At each wrist joint of a robot arm a rubber band covers the seam. The band stands still on a collar 72 mm across, and its side is pressed toward the end face of the joint's housing, which turns past it at up to 180°/s, a full turn either way. Rubber rubbing on paint would stick and wear. Design the piece that goes between them. The gap left for it is 0.8 mm along the axis. The housing's face runs from 73.6 to 77 mm diameter, and the band is 77 mm outside. It must help to keep out dust and splashes, needs no grease, and may not show beyond the housing. Quantity: 12,000 a year.

Dry sliding at low load suits PTFE. The speed is small: 3.14 rad/s at 38 mm radius is 0.12 m/s.

The piece is a plain flat ring, 0.8 mm thick, turned and parted off tube, which needs no mould. Its bore is 72.2 mm, so it sits on the collar with 0.1 mm of play all round and cannot drift off centre. Outside it is 76.8 mm, 0.1 mm inside the housing's edge, so it neither shows nor catches.

It covers nearly the whole width of the housing's face. The squeezed rubber behind it keeps it pressed flat, takes up wear and closes the gap. Nothing fastens it: it may stand with the band, and then PTFE slides on the housing's paint, or creep round, and then the rubber slides on PTFE too. Either way no rubber rubs on paint.

The part in build123d (millimetres):

```python
"""Small slide ring."""

import math
from types import SimpleNamespace
from build123d import *

RATIO = 101
EFFICIENCY = 0.8
TRACK = 0.05
LARGE = SimpleNamespace(
    name="Large", r=58, out=69, band=11, blend=4.5, mouth=55,
    rim=35, rim_slope=23, crown=67, crown_slope=7, crown_edge=9, skirt=59.5, skirt_lean=4.5, skirt_tip=2, bead=60.5,
    gear=25, screw=4, screws=12, gear_r=55, gear_circle=51, ring_r=42.5, ring_circle=38.5, pitch_r=32, race_r=44,
    gear_z=-59, race_z=-47, brim=3, web_z=-25, web=4, gear_screw=30, ring_screw=25,
    bearing="6805", shaft=12.5, step=11, snap_groove=12, bearing_r=18.5, bearing_w=7, inner_ring=14.4, preload=60, seal_r=16, nose_seal_r=14, seal_w=4,
    tube=8.5, tube_wall=1.5, guide="6703", guide_r=11.5, stator=44, air_gap=30.5, magnet_seat=15, hub=16, stack_z=-15.5, stack=18, end_turns=4.5,
    motor_nm=1.6, nm_per_amp=0.135, gear_nm=140, peak_nm=150, clutch_n=240, lead_in=1,
    sleeve_z=10, post_circle=47, post_angles=(45, 135, -135, -45), shield_angle=90, brake_angle=90, brake_circle=36, encoder=22.25, reader=18.4,
    board=52, way=34, way_width=14, lead_angle=180, lead_notch=8, bridge_angle=-90, bridge=39, motor_socket=28, plug_way=13, grip=3.6,
    bay=20, bay_angles=(90, 180, -90, 0), cap_posts=(16, 8, 8, 16), socket=(35, 12), bus_socket=(41, 21.5))
SMALL = SimpleNamespace(
    name="Small", r=38.5, out=50, band=7, blend=6, mouth=36.3,
    rim=29, rim_slope=18, crown=59, crown_slope=0, crown_edge=10, skirt=39, skirt_lean=3, skirt_tip=0, bead=40,
    gear=14, screw=3, screws=8, gear_r=35, gear_circle=32, ring_r=25, ring_circle=22, pitch_r=18, race_r=26,
    gear_z=-42, race_z=-33, brim=2, web_z=-18.5, web=3, gear_screw=20, ring_screw=20,
    bearing="6803", shaft=8.5, step=7.5, snap_groove=8.1, bearing_r=13, bearing_w=5, inner_ring=9.95, preload=30, seal_r=11.5, nose_seal_r=10.5, seal_w=3,
    tube=6, tube_wall=1, guide="6701", guide_r=9, stator=25, air_gap=15, magnet_seat=10, hub=9, stack_z=-9, stack=8, end_turns=4,
    motor_nm=0.3, nm_per_amp=0.09, gear_nm=14, peak_nm=28, clutch_n=60, lead_in=0.6,
    sleeve_z=6, post_circle=30, post_angles=(67.5, 180, -67.5), shield_angle=112.5, brake_angle=124, brake_circle=22, encoder=15, reader=11.2,
    board=34, way=18, way_width=10, lead_angle=-90, lead_notch=5, bridge_angle=-135, bridge=24.5, motor_socket=18.2, plug_way=10.5, grip=1.8,
    bay=14, bay_angles=(124, -135, 0), cap_posts=(8, 8, 8), socket=(22, 11), bus_socket=(21.5, 18.2))
SHIELD = 6
WAVE_SPRING = 1
RETAINER_NIP = 0.04
SNAP_RING = 1.2
STROKE = 2.5
STAR = 2
DISC = 1.5
FLAT = 0.75
CLUTCH_WASHER = 1
SPRING_FITTED = 4.5
BOARD_POST = 16
PLATE_POST = 10
PCB = 1.6
ENCODER = 2
ENCODER_HUB = 6.5
READ_GAP = 1.3
GUIDE_WIDTH = 4
GROMMET_LIP = 1.2
SLIDE_RING = 0.8
for s in (LARGE, SMALL):
    s.rated_nm = math.floor(min(s.motor_nm * RATIO * EFFICIENCY, s.gear_nm))
    s.amps = round(s.rated_nm / (RATIO * EFFICIENCY * s.nm_per_amp))
    s.face_z = -s.out + s.band / 2 + SLIDE_RING
    s.floor_z = s.web_z + s.web
    s.boss_z = s.race_z + s.gear_screw + 6
    s.washer_z = s.web_z + 0.5
    s.front_z = s.washer_z + WAVE_SPRING
    s.seal_z = s.web_z - s.seal_w
    s.hub_z = s.stack_z + (s.stack - s.hub) / 2
    s.pilot_z = s.gear_z + s.brim
    s.nose_z = s.pilot_z - s.seal_w
    s.cam_z = s.pilot_z + 1
    s.ring_seat_z = s.gear_z - 5.5
    s.deck_z = s.sleeve_z + SHIELD
    s.snap_z = s.deck_z + RETAINER_NIP
    s.rear_z = s.snap_z - s.bearing_w
    s.star_z = s.deck_z + SPRING_FITTED + STROKE
    s.board_z = s.deck_z + BOARD_POST
    s.clutch_z = s.snap_z + SNAP_RING + CLUTCH_WASHER
    s.disc_zs, s.snap_zs = (s.star_z - DISC, s.star_z + STAR), (s.snap_z, s.star_z + STAR + DISC)
    s.shaft_top = s.board_z - READ_GAP
    s.motor_ring_z = s.shaft_top - ENCODER
    s.output_ring_z = s.board_z + PCB + READ_GAP
    s.guide_z = s.output_ring_z + ENCODER_HUB + 0.7
    s.tube_top = s.guide_z + GUIDE_WIDTH
    s.grommet_z = s.tube_top + GROMMET_LIP + 0.8
    s.plate_z = s.board_z + PCB + PLATE_POST
    s.tail, s.tube_seat, s.port_grommet = s.shaft - 1, s.tube + 0.5, s.board - 5
    s.flat, s.flat_z = s.shaft - TRACK - FLAT, s.disc_zs[0] - 0.5
    s.retainer_circle, s.retainer_angles = s.bearing_r + 4, [s.brake_angle + a for a in (60, 180, 300)]
    s.shield_angles = (s.shield_angle, -s.shield_angle)
    s.screw_angles = [(k + 0.5) * 360 / s.screws for k in range(s.screws)]
COLLAR_R = 36
LARGE.recess_z, SMALL.recess_z = -LARGE.out + 2.2, -SMALL.out + 1


def outline(points, plane=Plane.XY):
    """A closed sketch. A corner (u, v, "C", size) is chamfered, (u, v, "R", size) rounded."""
    with BuildSketch(plane) as sketch:
        with BuildLine():
            Polyline([p[:2] for p in points], close=True)
        make_face()
        for u, v, kind, size in (p for p in points if len(p) == 4):
            corner = sketch.vertices().sort_by_distance((u, v, 0))[0]
            chamfer(corner, size) if kind == "C" else fillet(corner, size)
    return sketch.sketch


def section(points):
    """The half section (r, z) of a round piece."""
    return outline(points, Plane.XZ)


def ring(inner, outer, z0, z1, edge=0):
    corner = ("C", edge) if edge else ()
    return [(inner, z0, *corner), (outer, z0, *corner), (outer, z1, *corner), (inner, z1, *corner)]


RING_SEAT = LARGE.mouth + 1.3


def slide_ring_profile(s):
    return ring((RING_SEAT if s is LARGE else COLLAR_R) + 0.1, s.r - 0.1, 0, SLIDE_RING)


s = SMALL

with BuildPart() as part:
    revolve(section(slide_ring_profile(s)), Axis.Z)

result = part.part
```
